One nut holds a whole vacuum rotor together. It screws on the M55 x 1 thread of a 316L shaft and presses a bearing's inner ring (about 59 across its shoulder) with some 5 kN, at 40 Nm of tightening.

From the ring's face, the shaft has a run-out groove to 1.5 mm and ends at 7 mm. The bearing's outer ring, which stands still, begins at about 64 diameter. A still wave spring of 62.4 bore surrounds the first 3.5 mm and a fixed throat of 62 the rest. It is tightened on the bench, before the rotor goes into its housing.

No grease is allowed: it works at 1e-10 mbar and bakes at 250 °C. It must not work loose, and must come off again for new bearings. 150 a year.

Dry 316L on 316L seizes, and grease is forbidden. The nut is turned from 316L, so it grows with the shaft, and silver plated to keep the threads from galling.

It is 61 outside, which leaves 0.5 all round in the 62 throat and still covers the inner ring's face. At 7 long it ends flush with the shaft. The thread runs right through, so it is simple to cut and traps no gas.

The throat leaves no room for lugs outside, so the rear face has two opposite slots, 4 wide and 2 deep, for a face spanner. A radial M3 hole, 4 mm from the clamping face, takes a set screw that locks the nut on the shaft's thread. The wall there is 3 mm, so a 3 mm long screw stays inside the outline and can't touch the throat.

The part in build123d (millimetres):

```python
"""Shaft nut."""

from build123d import *

EDGE = 0.3  # broken edges
M3 = 3
M55 = 55
BORE = 48.5
NUT_D = 61
NUT_T = 7
NUT_SCREW_Z = 4
KEY_W, KEY_L = 4, 2  # the spanner slots' width and depth


def section(points):
    """Half section of a turned piece, from (diameter, z) corners."""
    with BuildSketch(Plane.XZ) as half:
        Polygon(*[(d / 2, z) for d, z in points], align=None)
    return half.sketch


def ring(bore, d, z0, z1, mode=Mode.ADD):
    revolve(section([(bore, z0), (d, z0), (d, z1), (bore, z1)]), Axis.Z, mode=mode)


def rims(builder, *diameters):
    """The circular edges of these diameters, from low z to high."""
    circles = builder.edges().filter_by(GeomType.CIRCLE).sort_by(Axis.Z)
    return [e for e in circles if any(abs(2 * e.radius - d) < 0.01 for d in diameters)]


def radial(r, z, angle=0):
    """A place on a radius, with its z axis pointing outward."""
    return Rot(0, 0, angle) * Pos(r, 0, z) * Rot(0, 90, 0)


def cross_holes(d, r0, r1, z, angles):
    """Radial holes between two radii."""
    with Locations([radial((r0 + r1) / 2, z, a) for a in angles]):
        Cylinder(d / 2, r1 - r0, mode=Mode.SUBTRACT)


with BuildPart() as nut:
    ring(M55, NUT_D, 0, NUT_T)
    chamfer(rims(nut, NUT_D)[0], EDGE)
    with Locations((0, 0, NUT_T)):
        Box(KEY_W, 2 * NUT_D, 2 * KEY_L, mode=Mode.SUBTRACT)
    cross_holes(M3, BORE / 2, NUT_D, NUT_SCREW_Z, [0])

result = nut.part
```
